The control panel of our compactor has a double push button that drives the hoist up and down while it is held. It needs a label plate of its own, lying under the button's head on the flat panel face.

The button's head is 24 mm wide and 52 mm high. Its barrel is 22 mm across, with a 3 mm wide key at the top that reaches 12.6 mm from the centre; the panel is cut for the standard 22.5 mm hole with notch. Measured from the button's centre, the next plates begin 23 mm to the right, 66 mm above and 76 mm below.

Operators wear dirty gloves, so leave room for large marks above and below the head. 40 a year.

Marks for up and down belong directly above and below the two buttons, so the plate is tall and narrow: 36 x 112 mm, with the hole in its middle. That shows 30 mm of plate at each end of the head for a large mark, and a 6 mm border at the sides. It ends 5 mm short of the plate on its right and 10 mm short of the one above.

It is laser-cut from 1 mm white ABS engraving laminate, so a change of wording costs no tooling. The corners are rounded to 2 mm.

The hole repeats the panel's: 22.5 mm, with a notch 3.2 mm wide that brings it to 24.1 mm overall. The button's key passes through plate and panel together, so the plate can't turn. It is glued down, and the button's head covers the hole.

The part in FreeCAD (millimetres):

```python
"""Jog legend. The origin is the middle of the control box's door, x right and y up; the button's centre lies at (-85, -32)."""

import math

import FreeCAD as App
import Part
from FreeCAD import Vector

BUTTON_HOLE, BUTTON_NOTCH = 22.5, (3.2, 24.1)  # IEC 60947-5-1 panel hole, with its key notch
JOG_AT = (-85, -32)
FASCIA_T = 1
LEGENDS = {"jog": (-103, -67, -88, 24)}


def block(x0, x1, y0, y1, z0, z1, r):
    box = Part.makeBox(x1 - x0, y1 - y0, z1 - z0, Vector(x0, y0, z0))
    upright = [e for e in box.Edges if e.BoundBox.ZLength > (z1 - z0) / 2]
    return box.makeFillet(r, upright)


def button_hole():
    width, overall = BUTTON_NOTCH
    radius = BUTTON_HOLE / 2
    x = width / 2
    y = math.sqrt(radius**2 - x**2)
    top = overall - radius
    arc = Part.Arc(Vector(-x, y, 0), Vector(0, -radius, 0), Vector(x, y, 0)).toShape()
    notch = Part.makePolygon([Vector(x, y, 0), Vector(x, top, 0), Vector(-x, top, 0), Vector(-x, y, 0)])
    return Part.Face(Part.Wire([arc] + notch.Edges))


def panel_sheet(x0, x1, y0, y1):
    sheet = block(x0, x1, y0, y1, 0, FASCIA_T, 2)
    hole = button_hole().translated(Vector(*JOG_AT, 0))
    return sheet.cut(hole.extrude(Vector(0, 0, FASCIA_T)))


result = panel_sheet(*LEGENDS["jog"])
Part.show(result)
```
